Shut, this plate closes a 150 mm vacuum line; open, it stands edge-on in the flow. Distances count forward from the axis of the stem that turns it.

- Stem: a flat 16 mm wide, 4 mm ahead of the axis, with 5.5 mm holes for vented M5 screws at ±48 and ±64 mm from the disc's centre.
- Seal: an O-ring 136 x 5.3, centred 10.8 mm ahead. Its free edge must swing at R75.26 inside a spherical seat of R74.5.
- A clamp ring, bore 118, seats 14.4 mm ahead, with six vented M4 screws on Ø130. Its lip reaches back to 12.9 mm; the groove's mouth there must be 4.5 mm wide.
- Shut, nothing may pass 17.5 mm ahead.
- Pressure: 2 bar from either side, 3.5 kN in all.
- Gas −30 to +150 °C, down to 1.3 x 10⁻⁵ Pa. No pocket may trap gas, and no screw may open a leak path.
- Yearly need: 3,000.

The whole disc lies ahead of the stem, from 4 to 17 mm, so the stem never interrupts the O-ring.

The groove floor is Ø138.3. That stretches the ring 1.7% and puts its free edge at the required R75.26. The rear wall stands at 8.4 mm, so the clamp ring's lip closes the mouth to 12.9 − 8.4 = 4.5 mm. A Ø117.9 spigot centres that ring. Two 1.2 mm holes vent the groove's rear corner, and two slots 0.5 mm deep vent the front one.

Each half overhangs the stem: 1.77 kN x 32 mm = 56 N·m. Taking the disc as 9 mm thick right across, 56,000 / (145 x 9² / 6) gives about 29 MPa, which is low for 304. A dish 84 mm wide and 4 deep therefore saves weight at the front; a small pip stands in its middle.

All threads are blind, so no screw passes through the disc. Plain screws would trap gas beneath them, so all ten are bored through: 1 mm in the M4, 1.2 mm in the M5. The disc is turned from 304 bar, then drilled and tapped, has its two slots milled, and needs no coating in vacuum.

The part in OpenSCAD (millimetres):

```openscad
// Disc.

$fn = 96;

eps = 0.01;

PITCH = [[4, 0.7], [5, 0.8]];
CHIP_ROOM = 2;  // pitches of drilled hole under a thread

function polar(radius, angle) = [radius * cos(angle), radius * sin(angle)];
function circle_of(d, count, start = 0) = [for (k = [0 : count - 1]) polar(d / 2, start + 360 * k / count)];

DISC_D = 145;
DISC_BACK = 4;
DISC_FRONT = 17;
SPIGOT_D = 118;
DISH_D = 84;
DISH_FLOOR = 13;
PIP_D = 14;
PIP_TOP = 16;
PIP_R = 2;
DIMPLE_D = 4;
SEAL_D = 138.3;
SEAL_WALL = 8.4;
RING_SEAT = 14.4;

// holes: places on a face, the face's height, diameter, depth
RING_TAPS = [circle_of(130, 6), RING_SEAT, 4, 6.5];
VENT = 0.5;  // slots under the clamp ring vent the groove's front corner
VENT_W = 3.175;
VENT_ANGLE = 30;
VENT_HOLES = [circle_of(140, 2, VENT_ANGLE), -DISC_BACK, 1.2, SEAL_WALL - DISC_BACK + eps];  // these its rear corner
DISC_TAPS = [[for (v = [-64, -48, 48, 64]) [0, v]], -DISC_BACK, 5, 6.5];  // blind, and close to the bushes so that the stem bends little

DISC_PROFILE = [
    [DISC_D / 2 - 0.5, DISC_BACK],
    [DISC_D / 2, DISC_BACK + 0.5],
    [DISC_D / 2, SEAL_WALL - 0.3],
    [DISC_D / 2 - 0.3, SEAL_WALL],
    [SEAL_D / 2, SEAL_WALL],
    [SEAL_D / 2, RING_SEAT],
    [SPIGOT_D / 2 - 0.05, RING_SEAT],
    [SPIGOT_D / 2 - 0.05, DISC_FRONT - 0.5],
    [SPIGOT_D / 2 - 0.55, DISC_FRONT]
];

PIP_PROFILE = [
    [PIP_D / 2, DISH_FLOOR],
    for (a = [0 : 7.5 : 90]) [PIP_D / 2 - PIP_R, PIP_TOP - PIP_R] + polar(PIP_R, a),
    [DIMPLE_D / 2, PIP_TOP],
    [0, PIP_TOP - DIMPLE_D / 2]
];

module drill(holes) {
    for (p = holes[0])
        translate([p[0], p[1], holes[1] - holes[3]])
            cylinder(d = holes[2], h = holes[3] + eps);
}

module tap(thread) {
    pitch = lookup(thread[2], PITCH);
    drill(thread);
    drill([thread[0], thread[1], thread[2] - pitch, thread[3] + CHIP_ROOM * pitch]);
}

module vent_slots() {
    mouths = circle_of(SEAL_D + 1 + VENT_W, 2, VENT_ANGLE);
    ends = circle_of(SPIGOT_D + VENT_W, 2, VENT_ANGLE);
    translate([0, 0, RING_SEAT - VENT])
        linear_extrude(VENT + eps)
            for (k = [0, 1])
                hull() {
                    translate(mouths[k]) circle(d = VENT_W);
                    translate(ends[k]) circle(d = VENT_W);
                }
}

difference() {
    rotate_extrude($fn = 240)
        polygon(concat(
            [[0, DISC_BACK]],
            DISC_PROFILE,
            [[DISH_D / 2, DISC_FRONT], [DISH_D / 2, DISH_FLOOR]],
            PIP_PROFILE
        ));
    vent_slots();
    tap(RING_TAPS);
    // from the back
    rotate([180, 0, 0]) {
        drill(VENT_HOLES);
        tap(DISC_TAPS);
    }
}
```
